This part closes the air chamber of a small rotary vane drive and carries the shaft's front bearing. Heights are from the chamber's end face, outward.

- Housing: Ø50 outside. The Ø37 chamber widens over a 1.2 mm long cone to Ø38.4. The rim is at 4.35, with three M2.5 threads at radius 21.8 (0°, 120°, 240°).
- Shaft: Ø10 up to 6, then Ø8 with a 608 ball bearing (22 x 7) from 6 to 13.
- Two Ø4 pins at radius 12.5, ±55°, reach up to 3.
- A collar turns above, with its underside at 7.5. It is hollow to Ø50 up to 13 and to Ø34 up to 16, but its Ø12 nose sits on the bearing's inner ring.

The vane wipes the end face, and no air may pass round it or out along the shaft. Loads are 7 bar and 720 N across the bearing, which must also stay in when the shaft is pulled. We need 200 a year.

The lid has to seal, locate and carry a bearing at once. I turn it from 6061-T6 and hard anodise it. Boss, bearing seat and shaft seal groove come from one chucking, so they share an axis.

A cone on the spigot seats in the chamber's lead-in. The flange starts at 4.5, 0.15 clear of the rim, so the screws always press the cone shut and no gap leads air round the vane. An O-ring on the spigot seals outward. Another sits in a Ø12.65 groove round the Ø10 shaft, with 12% squeeze.

The bearing stands in a Ø28 boss that ends at 15.5, inside the collar's hollow, and a circlip groove above it takes the pull. 7 bar lifts the lid with about 755 N, or 250 N a screw. The pin holes are 0.03 loose, because the cone does the centring.

The model, in CadQuery:

```python
"""Housing lid. Closes the chamber with an O-ring and carries the front bearing; a push on the rear shaft lifts it off. z = 0 is the chamber's face."""

from math import cos, radians, sin
import cadquery as cq

CLEAR = {2.5: 2.9, 3: 3.4, 4: 4.5}  # ISO 273 clearance holes
THIRDS = (0, 120, 240)
EDGE = 0.5
SLIP = 0.03
SPIGOT_PLAY = 0.05
RING_GROOVE_W = 2  # for O-rings of 1.5 cord
LEAD_L = 1.2
ACT_D, ACT_H = 50, 40
CHAMBER_D, CHAMBER_H = 37, 26
END_WALL = (ACT_H - CHAMBER_H) / 2
LID_SEAT_D, LID_SPIGOT_H = 38.4, 4.5
LID_GROOVE_D = 36
LID_GROOVE_Z = 2.6
LID_T = END_WALL - LID_SPIGOT_H
LID_SCREW = 2.5
LID_SCREW_R = 21.8
JOURNAL_D = 10
GLAND_BORE = 10.2
GLAND_LEAD = 0.2
GLAND_D = 12.65
GLAND_DEPTH = 2
BEARING_D = 22
BEARING_W = 7
BEARING_DEPTH, BEARING_RELIEF_D, BEARING_BOSS_D, BEARING_BOSS_H = 6, 19, 28, 8.5  # the front bearing stands in a boss under the collar
SEAT_R = (BEARING_D + 0.01) / 2  # 22 H7
CLIP_D = 23
CLIP_T = 1
CLIP_GROOVE_W = 1.1
STOP_PIN, STOP_PIN_L, STOP_PIN_R, STOP_PIN_ANGLES = 4, 32, 12.5, (-55, 55)
STOP_PIN_IN = (STOP_PIN_L - CHAMBER_H) / 2


def polar(r, angle):
    return r * cos(radians(angle)), r * sin(radians(angle))


def around(r, angles):
    return [polar(r, a) for a in angles]


def turned(points):
    """A section in radius and height, revolved about z."""
    return cq.Workplane("XZ").polyline(points).close().revolve(360, (0, 0), (0, 1))


def dowel_holes(points, d, depth):
    """Reamed to depth, over a pilot drill that goes 1 further."""
    reamed = cq.Workplane("XY").pushPoints(points).circle(d / 2).extrude(depth)
    pilot = cq.Workplane("XY").pushPoints(points).circle(round(d - 0.2, 1) / 2).extrude(depth + 1)
    return reamed.union(pilot)


def gland_bore(face, way, depth):
    """The shaft's way through an end wall, from the chamber's face outward."""
    return [(GLAND_BORE / 2 + GLAND_LEAD, face), (GLAND_BORE / 2, face + way * GLAND_LEAD), (GLAND_BORE / 2, face + way * depth)]


LID_SPIGOT_R, LID_TOP = (LID_SEAT_D - SPIGOT_PLAY) / 2, END_WALL + BEARING_BOSS_H
LID_CONE_H = LEAD_L * (2 * LID_SPIGOT_R - CHAMBER_D) / (LID_SEAT_D - CHAMBER_D)  # the cone seats in the chamber's lead-in, so no gap leads air round the vane
LID_INSIDE = [(CHAMBER_D / 2, 0), (LID_SPIGOT_R, LID_CONE_H), (LID_SPIGOT_R, LID_SPIGOT_H), (ACT_D / 2, LID_SPIGOT_H)]
LID_OUTSIDE = [(BEARING_BOSS_D / 2 - EDGE, LID_TOP), (BEARING_BOSS_D / 2, LID_TOP - EDGE), (BEARING_BOSS_D / 2, END_WALL), (ACT_D / 2, END_WALL)]
BEARING_SEAT = [(SEAT_R + EDGE, LID_TOP), (SEAT_R, LID_TOP - EDGE), (SEAT_R, BEARING_DEPTH), (BEARING_RELIEF_D / 2, BEARING_DEPTH), (BEARING_RELIEF_D / 2, BEARING_DEPTH - EDGE)]
CLIP_GROOVE_Z = BEARING_DEPTH + BEARING_W + CLIP_T / 2


def groove(inner_d, outer_d, middle, width):
    return turned([(inner_d / 2, middle - width / 2), (outer_d / 2, middle - width / 2), (outer_d / 2, middle + width / 2), (inner_d / 2, middle + width / 2)])


screw_holes = (
    cq.Workplane("XY", origin=(0, 0, END_WALL))
    .pushPoints(around(LID_SCREW_R, THIRDS))
    .circle(CLEAR[LID_SCREW] / 2)
    .extrude(-LID_T)
)

lid = (
    turned(LID_INSIDE + LID_OUTSIDE[::-1] + BEARING_SEAT + gland_bore(0, 1, BEARING_DEPTH - EDGE)[::-1])
    .cut(groove(JOURNAL_D, GLAND_D, GLAND_DEPTH, RING_GROOVE_W))
    .cut(groove(LID_GROOVE_D, LID_SEAT_D, LID_GROOVE_Z, RING_GROOVE_W))
    .cut(groove(BEARING_D, CLIP_D, CLIP_GROOVE_Z, CLIP_GROOVE_W))
    .cut(screw_holes)
    .cut(dowel_holes(around(STOP_PIN_R, STOP_PIN_ANGLES), STOP_PIN + SLIP, STOP_PIN_IN + 0.5))
)

result = lid
```
